60,000 a year are needed of a small insert that closes a ball circuit inside a ball nut. It lifts each ball out of the shaft's groove, over the land and back into the neighbouring turn, in either direction.

Taken from the screw's axis and the insert's middle:
- Balls of 3.175 mm run on a 16.2 mm circle, left-hand lead 5. The two turns pass 2.5 mm to either side of the middle.
- The shaft's land is 15.5 mm in diameter and turns; the insert must not touch it.
- The nut has a 16.8 mm bore and a round-ended window, 13.5 x 5.5 mm, leaning 30 degrees from the circumference against the groove's slope.
- Beside the window the nut's groove goes on, empty of balls, and fits a ball within 0.004 mm per flank.
- Nothing may stand above the barrel's 14 mm radius.

It carries no thrust, but greased balls strike it at about 1 m/s and push it outward.

An S-shaped channel in a piece 13 mm long would be slow to mill 60,000 times a year, and balls keep striking its thin walls. Metal injection moulding in 17-4PH, age hardened, gives the shape and the strength.

The channel is 3.3 mm wide and opens toward the shaft, along the mould's pull. It raises the ball's centre by 1.3 mm, so the ball clears the land by 0.06 mm. The channel's walls reach below the balls' centres to steer them, and the face stays 0.2 mm off the shaft.

Two wings as thick as a ball lie in the empty turns of the nut's groove. They line the channel up and bear the outward push. The body is 0.1 mm smaller than the window all round, for glue, and its sides have 0.5 degrees of draft.

The back follows a 13.5 mm radius with a flat at 13 mm, which keeps it under the barrel's surface. A small pip in a ring-shaped recess there takes the gate.

The part in CadQuery (millimetres):

```python
"""Deflector. Drawn about the screw's axis, with its back toward +x."""

from math import cos, pi, radians, sin
import cadquery as cq

DRAFT = 0.5  # degrees
LEAD = 5  # single start, left hand
BALL_D = 3.175  # 1/8 inch
PITCH_D = 16.2  # through the balls' centres
TRACK_D = 15.5
BARREL_D = 28
WINDOW_L, WINDOW_W, WINDOW_SLANT = 13.5, 5.5, 30
BACK_R, BACK_FLAT = 13.5, 13
MARK_D, PIP_D, MARK_DEPTH = 3, 1.5, 0.3  # the ring round its gate
FOOT, GLUE = 6.3, 0.1
FACE_R = TRACK_D / 2 + 0.2  # its walls reach below the balls' centres
CHANNEL_W, CHANNEL_WALL, CHANNEL_FLARE = 3.3, 2.2, 3
LIFT, CROSS_ARC = 1.3, 40  # a ball's way over the land, in degrees to each side
CLIMB = 4.25  # power of the curve on which it hugs the shaft's flank and edge
WING_FROM, WING_TO, WING_SPAN = -20, 45, 10  # degrees, and across both tips


def bead(d, arc):
    """A round bead that follows the balls' centres for so many degrees."""
    track = cq.Wire.makeHelix(LEAD, LEAD * arc / 360, PITCH_D / 2, lefthand=True)
    return (
        cq.Workplane("XZ")
        .center(PITCH_D / 2, 0)
        .circle(d / 2)
        .sweep(cq.Workplane(obj=track), isFrenet=True)
    )


def ball_way(angle):
    """A ball's centre, so many degrees past the middle of its deflector: steered aside, it climbs the shaft's flank,
    crosses the land and drops back a lead."""
    angle = (angle + 180) % 360 - 180
    aside = sin(pi / 2 * max(-1, min(1, angle / CROSS_ARC)))
    r = PITCH_D / 2 + LIFT * (1 - abs(aside) ** CLIMB)
    return cq.Vector(r * cos(radians(angle)), r * sin(radians(angle)), LEAD * (aside / 2 - angle / 360))


def channel():
    """The deflector's S-shaped return channel: a round roof on flared walls, open toward the shaft."""
    r, flare = CHANNEL_W / 2, radians(CHANNEL_FLARE)
    x, y = r * cos(flare), r * sin(flare)
    foot_x, foot_y = x + CHANNEL_WALL * sin(flare), y - CHANNEL_WALL * cos(flare)
    section = (
        cq.Workplane("XY")
        .moveTo(x, y)
        .threePointArc((0, r), (-x, y))
        .lineTo(-foot_x, foot_y)
        .lineTo(foot_x, foot_y)
        .close()
        .val()
    )
    way = cq.Edge.makeSpline([ball_way(angle) for angle in range(-60, 61, 2)])
    stations = []
    for t in (i / 24 for i in range(25)):
        along = way.tangentAt(t)
        stations.append(cq.Plane(way.positionAt(t), cq.Vector(1, 0, 0).cross(along), along))
    return cq.Workplane(obj=cq.Solid.makeLoft([section.moved(station.location) for station in stations]))


def cylinder(r):
    """A cylinder about the screw's axis, with its seam away from the deflector."""
    return cq.Workplane("XY").cylinder(WINDOW_L, r).rotate((0, 0, 0), (0, 0, 1), 180)


deflector = (
    cq.Workplane("YZ")
    .workplane(offset=FOOT)
    .slot2D(WINDOW_L - 2 * GLUE, WINDOW_W - 2 * GLUE, WINDOW_SLANT)
    .extrude(BACK_FLAT - FOOT, taper=DRAFT)
    .intersect(cylinder(BACK_R))
)
mark = (
    cq.Workplane("YZ")
    .workplane(offset=BACK_FLAT)
    .circle(MARK_D / 2)
    .circle(PIP_D / 2)
    .extrude(-MARK_DEPTH)
)
deflector = deflector.cut(mark)

# Two wings lie in the idle turns of the nut's groove: they line the channel up and bear the balls' outward push
wing = (
    bead(BALL_D, WING_TO - WING_FROM)
    .rotate((0, 0, 0), (0, 0, 1), WING_TO)
    .translate((0, 0, -LEAD / 2 - LEAD * WING_TO / 360))
    .intersect(cq.Workplane("XY").box(BARREL_D, WING_SPAN, BARREL_D))
)
deflector = deflector.union(wing).union(wing.rotate((0, 0, 0), (1, 0, 0), 180))

result = deflector.cut(cylinder(FACE_R)).cut(channel())
```
